Children change a toy's cells through this cover, without tools. Datum: the battery box's centre; the front is -y.
- The box's skin lies at y = -16.3. Its opening ends at x = 19.4 and runs from z = -27 to 20; beyond x = -20.2 it widens to z = ±30.7 and rounds the corner, radius 8, onto the side x = -28. There a fixed strip starts at y = -9.5.
- Behind the edge at x = 19.4 there is room from y = -13.4 to -15, 26 mm high about z = -3.5.
- Two inner walls have undersides at z = 28.9 and -28.9. Each has a window from x = -18.5 to -16.1, y = -10.9 to -13.7.
- The shell's inner face near x = -20 is at y = -15.4.
- The cells don't press on the cover. It must stay on in play and open by thumb.
- 20,000 a year.

The opening runs out round the corner, so the cover can slide on sideways, towards +x, and needs no hinge. A tongue 24 mm wide slips 2.2 mm under the edge at x = 19.4. At the other end two clips run under the inner walls, and their 0.6 mm barbs snap up into the windows. A pad beside each clip goes under the shell, so the corner can't lift. A slide of 4.2 mm frees all of them.

ABS suits the clips. They are 1 mm thick and bend by 0.5 mm. The rounded corner leaves their shorter edge 6.3 mm to bend over, so the snap strains them by at most 1.5 × 1 × 0.5 / 6.3² = 1.9 percent; repeated opening is to be tested.

The skin is 1.2 mm thick, with 0.15 mm of gap round its edge. Shallow grooves, 0.2 mm deep, give the thumb a hold. In the mould the outside lies in the cavity, the gate is hidden on the tongue, and a slide from each end, along z, forms the space between clip and skin. The barbs run along y, the way the mould opens, and need no slide.

The part in FreeCAD (millimetres):

```python
"""Front cover."""

from math import radians, sin, tan

import FreeCAD as App
import Part
from FreeCAD import Vector

DRAFT = 0.5
SLOPE = tan(radians(DRAFT))
WALL = 1.2
LEAD_IN = 0.4
END_PLAY = 0.1
BOX_X = 28
BOX_Y = 16.3
BOX_Z = 32
BOX_R = 8
ROOM_X = 26.5
ROOM_Z = 30.3
DOOR_X, DOOR_LOW, DOOR_HIGH, DOOR_R, DOOR_WIDE_X = 19.4, -27, 20, 3.5, -20.2
DOOR_GAP = 0.15
DOOR_T = 1.2
DOOR_MIDDLE = (DOOR_LOW + DOOR_HIGH) / 2
GROOVE_W, GROOVE_H, GROOVE_PITCH, GROOVE_X = 1.2, 0.2, 3, 13.5
GROOVE_LENGTHS = (12, 12, 12, 12, 12, 9, 6, 3)
TONGUE_L, TONGUE_W, TONGUE_Y, TONGUE_T = 3.4, 24, 14.2, 1.2
CLIP_IN, CLIP_OUT, CLIP_T, CLIP_ROOT, CLIP_TIP = 11, 13.6, 1, -18.5, -16.3
CLIP_BARB, CLIP_RAMP, CLIP_PAD_X, CLIP_PAD_Y = 0.6, 0.5, -18.8, 15.2
CELL_FOOT = -26.9
HOLDER_Z = 28.9
PARTITION_X = 17
BACK_Y = 9.5
PLATE_T = 0.2
DIMPLE_H = 0.6
SHELF_Z = CELL_FOOT - DIMPLE_H - PLATE_T


def block(xs, ys, zs):
    return Part.makeBox(xs[1] - xs[0], ys[1] - ys[0], zs[1] - zs[0], Vector(xs[0], ys[0], zs[0]))


def rounded_face(corners):
    """A flat face from (point, radius) corners. A radius of 0 leaves the corner sharp."""
    bends = []
    for i, (point, radius) in enumerate(corners):
        if not radius:
            bends.append((point,))
            continue
        back = (corners[i - 1][0] - point).normalize()
        ahead = (corners[(i + 1) % len(corners)][0] - point).normalize()
        half = back.getAngle(ahead) / 2
        reach = radius / tan(half)
        middle = point + (back + ahead).normalize() * (radius / sin(half) - radius)
        bends.append((point + back * reach, middle, point + ahead * reach))
    edges = []
    for i, bend in enumerate(bends):
        edges.append(Part.LineSegment(bends[i - 1][-1], bend[0]).toShape())
        if len(bend) == 3:
            edges.append(Part.Arc(*bend).toShape())
    return Part.Face(Part.Wire(edges))


def room_z(x):
    """The inside of the shell's end wall, which opens toward -x by the draft."""
    return ROOM_Z + (ROOM_X - x) * SLOPE


def door_outline(gap, y):
    """A cover seen from the front: narrow over the cells, full length where it wraps round the open side."""
    far, wide, x, low, high, end = -BOX_X - 2, DOOR_WIDE_X - gap, DOOR_X - gap, DOOR_LOW + gap, DOOR_HIGH - gap, room_z(DOOR_WIDE_X) - gap
    outer_r, inner_r = DOOR_R - gap, DOOR_R - 0.5 + gap
    return rounded_face([
        (Vector(far, y, -room_z(far) + gap), 0),
        (Vector(wide, y, -end), 0),
        (Vector(wide, y, low), inner_r),
        (Vector(x, y, low), outer_r),
        (Vector(x, y, high), outer_r),
        (Vector(wide, y, high), inner_r),
        (Vector(wide, y, end), 0),
        (Vector(far, y, room_z(far) - gap), 0),
    ])


def cover_side(inset):
    """What the cover wraps round, seen from above, so far inside its skin. Drawn on the +y side."""
    x, y = inset - BOX_X, BOX_Y - inset
    outline = rounded_face([
        (Vector(x, DOOR_GAP, -BOX_Z), 0),
        (Vector(DOOR_X, DOOR_GAP, -BOX_Z), 0),
        (Vector(DOOR_X, y, -BOX_Z), 0),
        (Vector(x + y * SLOPE, y, -BOX_Z), BOX_R - inset),
    ])
    return outline.extrude(Vector(0, 0, 2 * BOX_Z))


def groove(x, z, length):
    """A round-ended groove along z, cut into the front."""
    y, r = BOX_Y - GROOVE_H, GROOVE_W / 2
    low, high = z - length / 2 + r, z + length / 2 - r
    outline = Part.Wire([
        Part.Arc(Vector(x + r, y, high), Vector(x, y, high + r), Vector(x - r, y, high)).toShape(),
        Part.LineSegment(Vector(x - r, y, high), Vector(x - r, y, low)).toShape(),
        Part.Arc(Vector(x - r, y, low), Vector(x, y, low - r), Vector(x + r, y, low)).toShape(),
        Part.LineSegment(Vector(x + r, y, low), Vector(x + r, y, high)).toShape(),
    ])
    return Part.Face(outline).extrude(Vector(0, 1, 0))


def clip_tops():
    """The tops of the two clips, which lie under the box's two inner walls."""
    return HOLDER_Z - END_PLAY, SHELF_Z - WALL - END_PLAY


def cover():
    """The cover, drawn on the +y side and mirrored to the front at the end. It slides on along +x: its tongue and the pads of its two clips go under the shell, and the clips catch in the inner walls."""
    inner_y = BOX_Y - DOOR_T
    grooves = []
    for k, length in enumerate(GROOVE_LENGTHS):
        for end, s in ((DOOR_HIGH, -1), (DOOR_LOW, 1)):
            grooves.append(groove(GROOVE_X - k * GROOVE_PITCH, end + s * (DOOR_R + GROOVE_LENGTHS[0] / 2 - 0.5), length))
    clips = []
    for top in clip_tops():
        crest = CLIP_ROOT + CLIP_RAMP
        points = [(-BOX_X, top - CLIP_T), (CLIP_TIP, top - CLIP_T), (CLIP_TIP, top), (crest + LEAD_IN, top + CLIP_BARB), (crest, top + CLIP_BARB), (CLIP_ROOT, top), (-BOX_X, top)]
        outline = Part.makePolygon([Vector(x, CLIP_IN, z) for x, z in points + points[:1]])
        clip = Part.Face(outline).extrude(Vector(0, CLIP_OUT - CLIP_IN, 0))
        clip = clip.fuse(block((CLIP_PAD_X, CLIP_TIP), (CLIP_OUT, CLIP_PAD_Y), (top - CLIP_T, top)))
        clips += clip.common(cover_side(DOOR_T / 2)).Solids
    skin = cover_side(0).cut(cover_side(DOOR_T))
    skin = skin.common(door_outline(DOOR_GAP, BACK_Y + DOOR_GAP).extrude(Vector(0, BOX_Y, 0)))
    start, span = PARTITION_X + WALL, (DOOR_MIDDLE - TONGUE_W / 2, DOOR_MIDDLE + TONGUE_W / 2)
    tongue = [
        block((start, DOOR_X - DOOR_GAP), (TONGUE_Y - TONGUE_T / 2, inner_y), span),
        block((start, start + TONGUE_L), (TONGUE_Y - TONGUE_T / 2, TONGUE_Y + TONGUE_T / 2), span),
    ]
    part = skin.multiFuse(tongue + clips).removeSplitter()
    return part.cut(grooves).removeSplitter()


result = cover().mirror(Vector(0, 0, 0), Vector(0, 1, 0))
Part.show(result)
```
